Sprung wheels hold a row of wood blocks down, but short blocks can climb on each other between them. Design the rail that stops this. It must let pass whatever the wheels can lift over.

A rail serves four wheel arms, pivots 445 apart; the next rail follows at 1,780. All sizes are from a pivot, and the wood runs downstream. The wheel is 70 in diameter, its axle 80 downstream and 28 below; it lifts 7 and drops 2.6. The wood's top is 63 below. At each pivot there is a mounting face with an M5 thread, 28 upstream and 34 below. The wheels turn in the plane just in front of these faces, exactly where the rail has to run.

A climbing block pushes up with 100 N, anywhere. 120 rails a year; glue drips.

The wheels lift 7 mm, so the rail's underside lies 7 above the wood, 56 below the pivots. It shares the wheels' plane and has to go round them: at each wheel the straight 18 mm rail is cut away and an arch 12 wide bridges the gap. The arch's inner radius is 43, centred 2 above the axle, which leaves about 2.5 mm with the wheel fully lifted, and more when it drops.

Wood could catch where the rail begins again, so the entry end and the downstream side of every gap have a ramp, 40 long and 6 high. Small ears take the M5 screws.

All this is one outline, laser-cut from 6 mm S235 and painted; nothing is bent or welded. With 100 N at the free downstream end, the last arch's upstream leg sees 100 N x 163 mm on a 12 x 6 section, or about 113 MPa. At the free entry end it is worse. Each ear can turn on its single screw, so the 100 N x 221.5 mm at the first screw runs on into the rail, and the first arch's upstream leg, 59 mm further on, still sees up to 386/445 of it: 19,200 N mm, or about 133 MPa. S235 yields at 235 MPa, so both hold. The length of 1,778 leaves 2 mm to the next rail.

The part in FreeCAD (millimetres):

```python
"""Keeper rail. Passes all that the wheels can lift over, but lets no block climb on another between them. x = 0 midway between the four pivots, y = 0 on the mounting faces, z = 0 at the pivots; the wood runs toward -x."""

import math

import FreeCAD as App
import Part
from FreeCAD import Vector

REAR = Vector(0, 1, 0)
FRONT = Vector(0, -1, 0)


def spread(first, last, count):
    """Evenly spaced places, both ends included."""
    return [first + (last - first) * i / (count - 1) for i in range(count)]


CLEAR = {4: 4.5, 5: 5.5, 6: 6.6, 8: 9, 10: 11, 12: 13.5}  # ISO 273 clearance holes
WORK_Z = 860
WOOD_H = 40
ARM_PITCH = 445
ROLL_D = 70
ROLL_AT = (-80, -28)
PIVOT_Z = WORK_Z + WOOD_H + ROLL_D / 2 - ROLL_AT[1]
SPRING_PLATE_T = 8
BLOCK_Z = (-30, 15)
KEEPER_T = 6
KEEPER_H = 18
KEEPER_GAP = 7
KEEPER_LEAD = (40, 6)
KEEPER_ARCH = (43, 55)
KEEPER_SCREW = (28, BLOCK_Z[0] - SPRING_PLATE_T / 2)


def plate(x, z, points):
    """Keeper-thick plate with an (x, z) outline, given from the place x, z."""
    corners = [Vector(x + px, -KEEPER_T, z + pz) for px, pz in points]
    return Part.Face(Part.makePolygon(corners + corners[:1])).extrude(REAR * KEEPER_T)


def dome(x, z, radius, floor):
    """Keeper-thick disc about x, z, cut off flat at the floor."""
    w = math.sqrt(radius**2 - (z - floor) ** 2)
    left, right = Vector(x - w, -KEEPER_T, floor), Vector(x + w, -KEEPER_T, floor)
    arc = Part.Arc(left, Vector(x, -KEEPER_T, z + radius), right)
    wire = Part.Wire([arc.toShape(), Part.makeLine(right, left)])
    return Part.Face(wire).extrude(REAR * KEEPER_T)


(ear_x, ear_z), (run, rise), pivots, r = KEEPER_SCREW, KEEPER_LEAD, spread(-1.5 * ARM_PITCH, 1.5 * ARM_PITCH, 4), ROLL_D / 2
low, half = WORK_Z + WOOD_H + KEEPER_GAP - PIVOT_Z, 2 * ARM_PITCH - 1

bar = plate(ear_x, low, [(-half, 0), (half - run, 0), (half, rise), (half, KEEPER_H), (-half, KEEPER_H)])
adds, cuts = [], []
for x in pivots:
    roll_x, arch_z = x + ROLL_AT[0], ROLL_AT[1] + 2
    adds.append(plate(x + ear_x, ear_z, [(-25, -8), (25, -8), (9, 8), (-9, 8)]))
    adds.append(dome(roll_x, arch_z, KEEPER_ARCH[1], low))
    cuts.append(dome(roll_x, arch_z, KEEPER_ARCH[0], low))
    cuts.append(plate(roll_x, low, [(-r - run, 0), (-r - run, -r), (r, -r), (r, 2 * rise), (-r, 2 * rise), (-r, rise)]))
    cuts.append(Part.makeCylinder(CLEAR[5] / 2, KEEPER_T, Vector(x + ear_x, 0, ear_z), FRONT))

part = bar.multiFuse(adds).removeSplitter()
for tool in cuts:
    part = part.cut(tool)

result = part.removeSplitter()
Part.show(result)
```
